Design the motor-side half of the gearbox for a recliner's linear actuator; 60,000 a year. Datum: the lead screw's axis in the seam. x runs toward the motor, y from the chair's pin along the screw, z up.

- Chair's pin: 10 mm, at y 0, z 0. The two halves together are 26 mm wide there, with an 8 mm slot on the seam.
- Thrust bearing: 37 x 12 mm, y 24.5 to 36.5. It brings 3,000 N either way, 5,600 in a stall, shared with the other half. The head of its retaining screw, 17.8 mm across, turns behind it, back to y 20.1.
- Worm wheel: 38.5 mm across, 10 wide, middle at y 50.2; its 19 mm hub starts at y 37.8.
- Motor: axis at y 49, z 22.3; mounting face x 28; pilot 26 mm; M5 holes 18 mm above and below; can 57 mm; worm 11 mm. Tabs at y 61.5 and 67, z 37.5, 6.3 and 4.8 mm wide; two 1.8 mm wires reach them from the track.
- Motor cover: meets you at x 50; screws 34 mm from the motor's axis, at 33° and 240° from y toward z.
- Track: 33 mm wide, z -13.5 to 22.5. Its 3 mm end flange starts at y 65.5.
- Foot: a bar under the gearbox, y 17 to 41.5, with a 3 mm tab up each side. A 3.9 mm thread-forming screw from each side holds it at y 20.5, z -17.

Dry room, greased inside.

This half must carry half the thrust from bearing to pin and hold the motor square to the screw. I mould it in PA6-GF30, which is stiff enough for both and gives all the seats in one shot.

Walls are 2.5 mm. Ribs trap the bearing on both faces and run back to the ear. There the pin bears on 9 mm of this half: 1,500 / (10 × 9) = 17 MPa. In a stall it is 2,800 / (10 × 9) = 31 MPa, still under a third of the 100 MPa or so at which moist PA6-GF30 breaks. The ear is cored from the slot, with spokes between a 3 mm ring at the pin and a 3 mm rim, to avoid a thick lump.

A collar grows from the floor to x 50 and surrounds the can with at least 1.3 mm of air. A low lip on it centres the motor cover. Raised pads and a pilot ring seat the motor at x 28. Its screws, and those of the motor cover, go in from inside the gearbox, so none show.

A slot between two ribs takes the track's flange. Bosses of 8 mm receive thread-forming screws from the other half, and three of them have spigots that align the halves.

The part in build123d (millimetres):

```python
"""Gear housing.

Built with x along the screw from the chair's pin, y up and z toward the motor. Names that end in _X, _Y or _Z keep the brief's axes.
"""

import functools
import math
from build123d import *

DRAFT = 0.5
FIT = 0.1  # a side, where one moulding locates another
INSIDE_R, ROOT_R = 0.8, 0.5  # inside corners of the mouldings, and the roots of their ribs
MODULE = 1.25
TEETH = 28
SHIFT = 0.25  # modules
WORM_D = 8.5
HELIX = math.degrees(math.asin(MODULE / WORM_D))
WHEEL_D = TEETH * MODULE / math.cos(math.radians(HELIX))
WORM_TIP_R = WORM_D / 2 + MODULE
MOTOR_Y, MOTOR_Z = 49, (WORM_D + WHEEL_D) / 2 + SHIFT * MODULE
HALF_W = 25
WALL = 2.5
FLOOR = HALF_W - WALL
REAR_Y, FRONT_Y = 15, 87.5
BOTTOM_Z, CREASE_Z, SHOULDER_Z = -25, 33.5, 45
CROWN_R = 32.8
HEEL_R, TOE_R, SHOULDER_R = 5, 6, 7
EDGE_R = 2.5
OUTLET_D, OUTLET_ANGLE = 8.5, 139  # spare outlet for a lead at the rear
SEAT_SCREW_Y, SEAT_SCREW_Z = (20.5, 40.5), 17
TRACK_SCREW_Y, TRACK_SCREW_Z = 79.5, (-19.5, 28)
CROWN_SCREW = (SEAT_SCREW_Y[1], 45)
FOOT_SCREW = (SEAT_SCREW_Y[0], -SEAT_SCREW_Z)
COVER_SCREWS = [(SEAT_SCREW_Y[0], SEAT_SCREW_Z), *[(TRACK_SCREW_Y, z) for z in TRACK_SCREW_Z], *[(SEAT_SCREW_Y[1], side * SEAT_SCREW_Z) for side in (-1, 1)], CROWN_SCREW]
SPIGOTS = [*COVER_SCREWS[1:3], CROWN_SCREW]  # the bosses that align the halves
COVER_PILOT_D = 3.2
COVER_PILOT_L = 21
BOSS_D, SPIGOT_D, SPIGOT_H = 8, 5.6, 1.5
RIB, WEB = 2, 2.6  # a web ties each boss to its wall
CRADLE_RIBS, CRADLE_RIB_PITCH, CRADLE_END_Y, CRADLE_BORE, CRADLE_WALL = 3, 7.5, 43, 25, 1.5
FENCE_Y, FENCE_Z = 56.2, 17.5  # a wall parts the wires' pocket from the gears
CLIP_Z, CLIP_GAP = 24.5, 2.2  # the wires are pressed into a slit behind it
PIN_D = 10
EAR_R, EAR_EDGE_R, EAR_LEAD_IN = 14, 1.5, 0.8
CLEVIS_W, CLEVIS_SLOT = 26, 8
EAR_WALL, EAR_SPOKE, EAR_SPOKES = 3, 2.4, 6
COLLAR_X = 50
COLLAR_SEAM = 0.5
COLLAR_BORE_R = 29.8
LIP_R, LIP_H = 31.3, 2.5
LUG_R, LUG_ANGLES, LUG_W = 34, (33, 240), 7.5
LUG_CLEAR_D = 3.2
MOTOR_X = 28
PILOT_D = 26
MOTOR_SCREW_R = 18
MOTOR_SCREW_D = 5
TAB_Y = (61.5, 67)
TAB_W = (6.3, 4.8)
TAB_Z = 37.5
TABS = list(zip(TAB_Y, TAB_W))
SLEEVE_RIM = 1.3
SLEEVE_T = 3.6
THRUST_BEARING = (12, 37, 12)
BEARING_Y = (sum(SEAT_SCREW_Y) - THRUST_BEARING[2]) / 2
SEAT_Y = BEARING_Y + THRUST_BEARING[2]
TRACK_Y = (68.5, 545)  # both ends sit in sockets
TRACK_W = 33
TRACK_TOP_Z = 22.5
TRACK_R = 4
TROUGH_Z, TROUGH_BEVEL = (-13.5, -2.5), 6.5
FLANGE_T = 3
SOCKET_WALL = 2
LOOP_Y = 60.5  # the motor's wires rise here through the slit into their pocket
BASE = (Align.CENTER, Align.CENTER, Align.MIN)
TOP = (Align.CENTER, Align.CENTER, Align.MAX)
SIDES = (-1, 1)
MOTOR = (MOTOR_Y, MOTOR_Z)
SLOPE = math.tan(math.radians(DRAFT))


def polar(centre, radius, angle):
    return centre[0] + radius * math.cos(math.radians(angle)), centre[1] + radius * math.sin(math.radians(angle))


LUGS = [polar(MOTOR, LUG_R, angle) for angle in LUG_ANGLES]
MOTOR_SCREWS = [(MOTOR_Y, MOTOR_Z + side * MOTOR_SCREW_R) for side in SIDES]
CROWN_ANGLE = math.degrees(math.atan2(CROWN_SCREW[1] - MOTOR_Z, CROWN_SCREW[0] - MOTOR_Y))
FLANGE_SLOT = [face + side * (FIT + FLOOR * SLOPE) for face, side in zip((TRACK_Y[0] - FLANGE_T, TRACK_Y[0]), SIDES)]


def level(z):
    return Plane.XY.offset(z)


def span(x0, x1, y0, y1, radius=0, mode=Mode.ADD):
    """A rectangle between its edges, in the open sketch."""
    with Locations(((x0 + x1) / 2, (y0 + y1) / 2)):
        if radius:
            RectangleRounded(abs(x1 - x0), abs(y1 - y0), radius, mode=mode)
        else:
            Rectangle(abs(x1 - x0), abs(y1 - y0), mode=mode)


def corners(sketch, *points):
    return [sketch.vertices().sort_by_distance((*point, 0))[0] for point in points]


def round_corners(radius=INSIDE_R):
    """Rounds every corner of the pockets in the open sketch."""
    offset(amount=-radius)
    offset(amount=radius)


def extrude_drafted(part, amount, angle=DRAFT, mode=Mode.ADD):
    """Extrudes the part's open sketch with mould draft: it narrows as it leaves its plane."""
    solids = []
    for face, plane in zip(part.pending_faces, part.pending_face_planes):
        way = plane.z_dir * math.copysign(1, amount)
        solid = Solid.extrude(face, plane.z_dir * amount)
        solids.append(solid.draft([f for f in solid.faces() if abs(f.normal_at().dot(way)) < 0.5], Plane(plane.origin, z_dir=way), angle))
    part.pending_faces, part.pending_face_planes = [], []
    add(solids, mode=mode)


def gearbox_outline(inset=0):
    def tangent(point, side):
        dy, dz = point[0] - MOTOR_Y, point[1] - MOTOR_Z
        return polar(MOTOR, CROWN_R, math.degrees(math.atan2(dz, dy) + side * math.acos(CROWN_R / math.hypot(dy, dz))))

    crease, heel, toe, shoulder = (REAR_Y, CREASE_Z), (REAR_Y, BOTTOM_Z), (FRONT_Y, BOTTOM_Z), (FRONT_Y, SHOULDER_Z)
    with BuildSketch() as outline:
        with BuildLine():
            Polyline(tangent(crease, -1), crease, heel, toe, shoulder, tangent(shoulder, 1))
            ThreePointArc(tangent(shoulder, 1), polar(MOTOR, CROWN_R, 90), tangent(crease, -1))
        make_face()
        for corner, radius in ((heel, HEEL_R), (toe, TOE_R), (shoulder, SHOULDER_R)):
            fillet(corners(outline, corner), radius)
        if inset:
            offset(amount=-inset)
    return outline.sketch


def ear_outline(inset=0):
    with BuildSketch() as outline:
        Circle(EAR_R - inset)
        span(0, REAR_Y + WALL / 4 - inset, inset - EAR_R, EAR_R - inset)
    return outline.sketch


def track_notch(grow, y0, y1):
    """Half the track's way through a wall of the gearbox, opening toward the seam."""
    half, top, bottom = TRACK_W / 2 + grow, TRACK_TOP_Z + grow, TROUGH_Z[0] - grow
    bevel, opening = TROUGH_BEVEL + grow / 2, (half + 1) * SLOPE * 1.5
    with BuildPart() as notch:
        with BuildSketch(Plane.YZ.offset(y0)) as section:
            Polygon((bottom - opening, -1), (top + opening, -1), (top, half), (bottom + bevel, half), (bottom, half - bevel), align=None)
            fillet(corners(section, (top, half)), TRACK_R + grow)
        extrude(amount=y1 - y0)
    return notch.part


def gearbox_room():
    """The inside of either half, round its ribs and screw bosses."""
    race = THRUST_BEARING[1] / 2
    with BuildSketch() as ribs:
        for side in SIDES:  # the cradle traps the thrust bearing and leads its load to the ear
            span(REAR_Y, SEAT_SCREW_Y[1], side * (race - 1), side * (race + CRADLE_WALL))
        for y0, y1 in ((BEARING_Y - RIB, BEARING_Y + 0.2), (SEAT_Y - 0.2, SEAT_Y + WALL)):
            span(y0, y1, -race, race)
        for y0, y1 in ((REAR_Y, BEARING_Y - 1), (SEAT_Y + 1, CRADLE_END_Y)):
            with Locations(((y0 + y1) / 2, 0)), GridLocations(0, CRADLE_RIB_PITCH, 1, CRADLE_RIBS):
                Rectangle(y1 - y0, RIB)
        span(BEARING_Y, SEAT_Y, -RIB / 2, RIB / 2)
        with Locations(*COVER_SCREWS, FOOT_SCREW):
            Circle(BOSS_D / 2)
        with Locations(polar(CROWN_SCREW, BOSS_D / 2, CROWN_ANGLE)):
            Rectangle(BOSS_D / 2 + 1, WEB, rotation=CROWN_ANGLE)
        span(REAR_Y, FOOT_SCREW[0] + WEB / 2, BOTTOM_Z, -SEAT_SCREW_Z)
        span(SEAT_SCREW_Y[1] - WEB / 2, SEAT_SCREW_Y[1] + WEB / 2, BOTTOM_Z, -SEAT_SCREW_Z)
        span(TRACK_SCREW_Y, FRONT_Y, BOTTOM_Z, TRACK_SCREW_Z[0] + WEB / 2)
        span(TRACK_SCREW_Y, FRONT_Y, TRACK_SCREW_Z[1] - WEB / 2, TRACK_SCREW_Z[1] + WEB / 2)
        for face, side in zip(FLANGE_SLOT, SIDES):  # the slot for the track's end flange
            span(face, face + side * RIB, BOTTOM_Z, TRACK_SCREW_Z[1])
        span(FLANGE_SLOT[0] - RIB, TRACK_SCREW_Y, TRACK_SCREW_Z[1] - RIB / 2, TRACK_SCREW_Z[1] + RIB / 2)
        span(FENCE_Y, FENCE_Y + RIB, FENCE_Z, MOTOR_Z + CROWN_R)
        for wall, side in zip((FENCE_Y, FLANGE_SLOT[0]), SIDES):  # the lips of the wires' slit
            span(wall, LOOP_Y + side * CLIP_GAP / 2, CLIP_Z, CLIP_Z + RIB)
    with BuildPart() as room:
        with BuildSketch():
            add(gearbox_outline(WALL))
            add(ribs.sketch, mode=Mode.SUBTRACT)
            round_corners()
        extrude_drafted(room, FLOOR)
        fillet(room.edges().group_by(Axis.Z)[-1], ROOT_R)
    return room.part


def ear():
    with BuildPart() as lug:
        with BuildSketch():
            add(ear_outline())
        extrude_drafted(lug, CLEVIS_W / 2)
        rim = lug.faces().sort_by(Axis.Z)[-1].edges().sort_by(Axis.X)[:-1]
        fillet(rim, EAR_EDGE_R)
        with BuildSketch(Plane.XZ):
            with Locations((-CLEVIS_SLOT / 2, 0)):  # the slot has a round root, and its full width at the mouth
                SlotOverall(2 * EAR_R + CLEVIS_SLOT, CLEVIS_SLOT)
        extrude(amount=EAR_R + 1, both=True, mode=Mode.SUBTRACT)
        with BuildSketch(Plane.XZ):  # lead-in for the chair's lug
            r, z = EAR_R + EAR_LEAD_IN, CLEVIS_SLOT / 2 - EAR_LEAD_IN
            Polygon((r - 3 * EAR_LEAD_IN, z), (r, z), (r, z + 3 * EAR_LEAD_IN), align=None)
        add(revolve(axis=Axis.Z, revolution_arc=180, mode=Mode.PRIVATE), rotation=(0, 0, 90), mode=Mode.SUBTRACT)
        with BuildSketch():  # cored from the slot
            add(ear_outline(EAR_WALL))
            Circle(PIN_D / 2 + EAR_WALL, mode=Mode.SUBTRACT)
            with PolarLocations(EAR_R, EAR_SPOKES):
                Rectangle(2 * EAR_R, EAR_SPOKE, mode=Mode.SUBTRACT)
        extrude_drafted(lug, CLEVIS_W / 2 - EAR_WALL, mode=Mode.SUBTRACT)
        Cylinder(PIN_D / 2 + FIT, CLEVIS_W, mode=Mode.SUBTRACT)
    return lug.part


@functools.cache
def gearbox_half():
    """What the gearbox's two halves share."""
    rear, front = FLANGE_SLOT
    with BuildPart() as half:
        with BuildSketch():
            add(gearbox_outline())
        extrude_drafted(half, HALF_W)
        fillet(half.faces().sort_by(Axis.Z)[-1].edges(), EDGE_R)
        add(gearbox_room(), mode=Mode.SUBTRACT)
        with BuildPart(mode=Mode.SUBTRACT) as bay:  # the cradle's ribs make room for the retaining screw and the wheel's hub
            with BuildSketch():
                add(gearbox_outline(WALL))
            extrude_drafted(bay, FLOOR)
            with Locations(Plane.YZ):
                Cylinder(CRADLE_BORE / 2, MOTOR_Y, align=BASE, mode=Mode.INTERSECT)
        with Locations(Plane.YZ.offset((BEARING_Y + SEAT_Y) / 2)):  # seat of the 6301 bearing
            Cylinder(THRUST_BEARING[1] / 2 + 0.02, THRUST_BEARING[2] + 2 * FIT, mode=Mode.SUBTRACT)
        add(track_notch(FIT, FRONT_Y - WALL - 1, FRONT_Y + 1), mode=Mode.SUBTRACT)
        add(track_notch(SOCKET_WALL + 2 * FIT, front - 1, front + RIB + 1), mode=Mode.SUBTRACT)
        add(track_notch(1, rear - RIB - 1, rear + 1), mode=Mode.SUBTRACT)
        with Locations(Plane((*polar(MOTOR, CROWN_R, OUTLET_ANGLE), 0), z_dir=(*polar((0, 0), 1, OUTLET_ANGLE), 0))):
            Cylinder(OUTLET_D / 2, 2 * WALL + 2, mode=Mode.SUBTRACT)
            with Locations((0, 0, -0.8)):
                Cone(OUTLET_D / 2, OUTLET_D / 2 + 1.5, 1.5, align=BASE, mode=Mode.SUBTRACT)
        add(ear())
    return half.part


def lug_outlines(centre):
    """The two ribs that run from the collar onto the motor cover and hide its screws."""
    with BuildSketch() as outline:
        for angle in LUG_ANGLES:
            with Locations(polar(centre, LUG_R - LUG_W / 2, angle)):
                SlotCenterToCenter(LUG_W, LUG_W, rotation=angle)
    return outline.sketch


with BuildPart() as housing:
    add(gearbox_half())
    with BuildPart() as collar:
        with BuildSketch(level(FLOOR + 0.3)):
            with Locations(MOTOR):
                Circle(CROWN_R - (FLOOR + 0.3) * SLOPE - 0.05)
            add(lug_outlines(MOTOR))
        extrude(amount=COLLAR_X - FLOOR - 0.3, taper=DRAFT)
        chamfer(collar.faces().sort_by(Axis.Z)[-1].edges(), COLLAR_SEAM)  # the groove at the motor cover's mouth
        with Locations((*MOTOR, COLLAR_X)):
            Cone(LIP_R, LIP_R - FIT, LIP_H, align=BASE)
    with BuildSketch(level(HALF_W)):  # room for the motor, round its pilot ring and two pads
        with Locations(MOTOR):
            Circle(COLLAR_BORE_R)
    extrude_drafted(housing, COLLAR_X + LIP_H - HALF_W, -0.7, Mode.SUBTRACT)
    with BuildSketch(level(HALF_W)):
        with Locations(MOTOR):
            Circle(PILOT_D / 2 + RIB)
        with Locations(*MOTOR_SCREWS):
            Circle(MOTOR_SCREW_D + RIB)
        with Locations(MOTOR):
            Circle(PILOT_D / 2 + 0.05, mode=Mode.SUBTRACT)
    extrude_drafted(housing, MOTOR_X - HALF_W)
    with Locations(level(FLOOR - 0.01)):  # worm, motor screws, tabs and the motor cover's screws pass the floor
        with Locations(MOTOR):
            Cylinder(WORM_TIP_R + 0.6, WALL + 1, align=BASE, mode=Mode.SUBTRACT)
        with Locations(*MOTOR_SCREWS):
            Cylinder(MOTOR_SCREW_D, WALL + 0.01, align=BASE, mode=Mode.SUBTRACT)
            Cylinder(MOTOR_SCREW_D / 2 + 0.25, MOTOR_X - FLOOR + 1, align=BASE, mode=Mode.SUBTRACT)
        for y, width in TABS:
            with Locations((y, TAB_Z)):
                Box(SLEEVE_T, width + 2 * SLEEVE_RIM, WALL + 1, align=BASE, mode=Mode.SUBTRACT)
        with Locations(*LUGS):
            Cone(LUG_CLEAR_D / 2, LUG_CLEAR_D / 2 + 0.3, COLLAR_X - FLOOR + 0.1, align=BASE, mode=Mode.SUBTRACT)
    with Locations(*SPIGOTS):
        Cone(SPIGOT_D / 2 - 0.1, SPIGOT_D / 2, SPIGOT_H, align=TOP)
    with Locations(*[(*at, COVER_PILOT_L) for at in COVER_SCREWS]):
        Cone(COVER_PILOT_D / 2 + 0.1, COVER_PILOT_D / 2 - 0.12, COVER_PILOT_L + SPIGOT_H, align=TOP, mode=Mode.SUBTRACT)
    with Locations(FOOT_SCREW, Location((*FOOT_SCREW, HALF_W), (180, 0, 0))):
        Cone(COVER_PILOT_D / 2 + 0.1, COVER_PILOT_D / 2 - 0.02, HALF_W / 2, align=BASE, mode=Mode.SUBTRACT)

result = housing.part
```
